Hanging behind a bridge beam, this plate holds two air pistons that press a floating carriage against the beam. Measure from the carriage's centre, the beam's mid-height and the plate's front face, which clears the beam by 1 mm. The 25 mm pistons sit at ±56 mm, 16 mm up; each pushes back with 270 N and may retreat only 0.1 mm. They are 13 mm long from the face that rides on the beam, and their 54 x 28 mm heads take the first 7 mm of that. A top plate rests at 75 mm height, with M4 screws 19 mm back at 0, ±42 and ±95 mm, 6 mm back at 0 and ±42 mm, and 6 mm dowels 11 mm back at ±68 mm. A bottom plate takes M4 at 0 and ±20 mm, 80.5 mm down; a third piston pushes it down with 110 N, 33 mm ahead of the front face. Limit switches need M3 at ±90 mm, 32 and 42 mm up. At the end of travel a bracket, 11 mm high at its top, comes within 103 mm of centre. Fifty a year.

Everything hangs from the top joint, so I make the plate 16 mm thick and deepen its upper 16 mm to 26 mm, to hold both rows of screws and the dowels. It is milled from 6061, with the piston bores cut first.

The pistons push 43 mm below that head with 540 N. Taking the 178 mm of width left beside the upper window, the plate bends 540 x 43³ / (3 x 69,000 x 60,800) = 0.003 mm there. The load on the bottom plate, 41 mm ahead of this plate's mid-thickness, adds 110 x 41 x 43² / (2 x 69,000 x 60,800) = 0.001 mm, so it bends 0.004 mm in all.

The cylinders are bored straight into the plate, 12.1 mm deep from its face, which leaves 3.9 mm behind them. An M5 port enters each from the back.

Below 34 mm height the sides taper from 210 to 56 mm wide. At the bracket's top the half-width is 90 mm, so 13 mm remains. Two windows remove metal between the load paths.

The part in build123d (millimetres):

```python
"""Carriage rear plate."""

from build123d import *

METRIC = {3: (0.5, 3.4, 6.5, 5.5, 2.5), 4: (0.7, 4.5, 8, 7, 3), 5: (0.8, 5.5, 9.5, 8.5, 4), 6: (1, 6.6, 11, 10, 5), 8: (1.25, 9, 15, 13, 6), 10: (1.5, 11, 18, 16, 8)}
DOWEL_HOLE = 9
DOWEL_DRILL = 5.8
DOWEL_FREE = 6.03
LEAD_IN = 0.4
BEAM_D = 100
BEAM_H = 148
PLATE_GAP = 1
CAR_W = 210
CAR_BACK = 77
INNER_Y, INNER_Z = BEAM_D / 2 + PLATE_GAP, BEAM_H / 2 + PLATE_GAP
PLATE_SINK = 5
TOP_SCREWS, TOP_DOWELS = [(x, 70) for x in (-95, -42, 0, 42, 95)] + [(x, 57) for x in (-42, 0, 42)], [(-68, 62), (68, 62)]
REAR_T, REAR_HEAD, REAR_KNEE, REAR_LOW = 16, 16, 34, -86  # below the knee the sides taper, to clear the bracket
REAR_WINDOWS = [[(-16, 5), (16, 5), (16, 48), (-16, 48)], [(-12, -62), (12, -62), (50, -10), (-50, -10)]]
SHOE_W = 56
SHOE_SCREWS = [(x, -80.5) for x in (-20, 0, 20)]
REAR_PADS = [(-56, 16), (56, 16)]
PAD_PLAY = 0.5
PAD_HEAD = (54, 28, 8)
PAD_HEAD_L = 7
PISTON_D = 25
PISTON_L = 13
PISTON_BACK = 0.1  # so far a piston can retreat
SWITCH_SCREWS = (8, 18)
X_SWITCH_X = 90
X_SWITCH_Z = 24
CUT = Mode.SUBTRACT
DOWN = (Align.CENTER, Align.CENTER, Align.MAX)
WAYS = {"+x": (1, 0, 0), "-x": (-1, 0, 0), "+y": (0, 1, 0), "-y": (0, -1, 0), "+z": (0, 0, 1), "-z": (0, 0, -1)}


def about(size, middle=0):
    return middle - size / 2, middle + size / 2


def on(side, level, points):
    """Places on the face that looks toward side, z pointing out of it. A point gives the other two coordinates."""
    k = "xyz".index(side[1])
    return [Plane((*p[:k], level, *p[k:]), WAYS["+y" if k == 0 else "+x"], WAYS[side]).location for p in points]


def block(x, y, z, mode=Mode.ADD, r=0, along="z"):
    """A rectangle extruded between two limits on each axis; r rounds the corners that run along that axis."""
    plane, u, v, w = {"x": (Plane.YZ, y, z, x), "y": (Plane.ZX, z, x, y), "z": (Plane.XY, x, y, z)}[along]
    with BuildSketch(plane.offset(min(w))) as outline:
        with Locations((sum(u) / 2, sum(v) / 2)):
            Rectangle(abs(u[1] - u[0]), abs(v[1] - v[0]))
        if r:
            fillet(outline.vertices(), r)
    extrude(outline.sketch, abs(w[1] - w[0]), plane.z_dir, mode=mode)


def prism(plane, corners, length, mode=Mode.ADD, r=0):
    with BuildSketch(plane) as outline:
        with BuildLine():
            Polyline(*corners, close=True)
        make_face()
        if r:
            fillet(outline.vertices(), r)
    extrude(outline.sketch, length, plane.z_dir, mode=mode)


def oblong(places, sizes, depth, play=0, mode=CUT):
    """A rounded rectangle, from each place down its z."""
    length, width, r = sizes
    for place in places:
        with BuildSketch(Plane(place)) as outline:
            RectangleRounded(length + 2 * play, width + 2 * play, r + play)
        extrude(outline.sketch, depth, -Plane(place).z_dir, mode=mode)


def half_section(corners):
    """A sketch of (radius, z) corners, to be revolved."""
    with BuildSketch(Plane.XZ) as section:
        with BuildLine():
            Polyline(*corners, close=True)
        make_face()
    return section.sketch


def bored(places, d, depth):
    with Locations(*places):
        Cylinder(d / 2, depth, align=DOWN, mode=CUT)


def sunk(places, corners):
    with BuildPart(mode=Mode.PRIVATE) as cutter:
        revolve(half_section([(0, 0), *corners]), Axis.Z)
    with Locations(*places):
        add(cutter.part, mode=CUT)


def blind(places, d, depth, drill, drilled):
    sunk(places, [(d / 2, 0), (d / 2, -depth), (drill / 2, -depth), (drill / 2, -drilled), (0, -drilled - 0.3 * drill)])


def tapped(places, m, depth, drilled=None):
    """Blind threads, with the tap drill's run-out and point."""
    blind(places, m, depth, m - METRIC[m][0], drilled or depth + 2 * METRIC[m][0])


def reamed(places, d):
    blind(places, d, DOWEL_HOLE, DOWEL_DRILL, DOWEL_HOLE + 1)
    lead_in(places, d)


def lead_in(places, d):
    sunk(places, [(d / 2 + LEAD_IN, 0), (d / 2 - 0.1, -LEAD_IN - 0.1), (0, -LEAD_IN - 0.1)])


def counterbored(places, m, sink, depth):
    _, hole, bore, *_ = METRIC[m]
    sunk(places, [(bore / 2, 0), (bore / 2, -sink), (hole / 2, -sink), (hole / 2, -depth), (0, -depth)])


REAR_SOCKETS = on("+z", INNER_Z, [(x, y - INNER_Y) for x, y in TOP_DOWELS])
X_SWITCHES = [p * Rot(0, 0, 180) for p in on("+y", REAR_T, [(s * X_SWITCH_X, X_SWITCH_Z) for s in (-1, 1)])]


def switch_screws(places, level=0):
    return [p * Pos(0, y, level) for p in places for y in SWITCH_SCREWS]


half = [(SHOE_W / 2, REAR_LOW), (CAR_W / 2, REAR_KNEE), (CAR_W / 2, INNER_Z)]
with BuildPart() as plate:
    prism(Plane.XZ, half + [(-x, z) for x, z in reversed(half)], -REAR_T)
    block(about(CAR_W), (0, CAR_BACK - INNER_Y), (INNER_Z - REAR_HEAD, INNER_Z))
    for window in REAR_WINDOWS:
        prism(Plane.XZ, window, -REAR_T, CUT, 7)
    recess = PAD_HEAD_L - PLATE_GAP + PAD_PLAY
    oblong(on("-y", 0, REAR_PADS), PAD_HEAD, recess, PAD_PLAY)  # the preload cylinders
    bored(on("-y", 0, REAR_PADS), PISTON_D, PISTON_L - PLATE_GAP + PISTON_BACK)
    lead_in(on("-y", recess, REAR_PADS), PISTON_D)
    bored(on("+y", REAR_T, REAR_PADS), 5, REAR_T)
    counterbored(on("+y", REAR_T, SHOE_SCREWS), 4, PLATE_SINK, REAR_T)
    tapped(on("+z", INNER_Z, [(x, y - INNER_Y) for x, y in TOP_SCREWS]), 4, 11.5)
    reamed(REAR_SOCKETS, DOWEL_FREE)
    tapped(switch_screws(X_SWITCHES), 3, 7.5)

result = plate.part
```
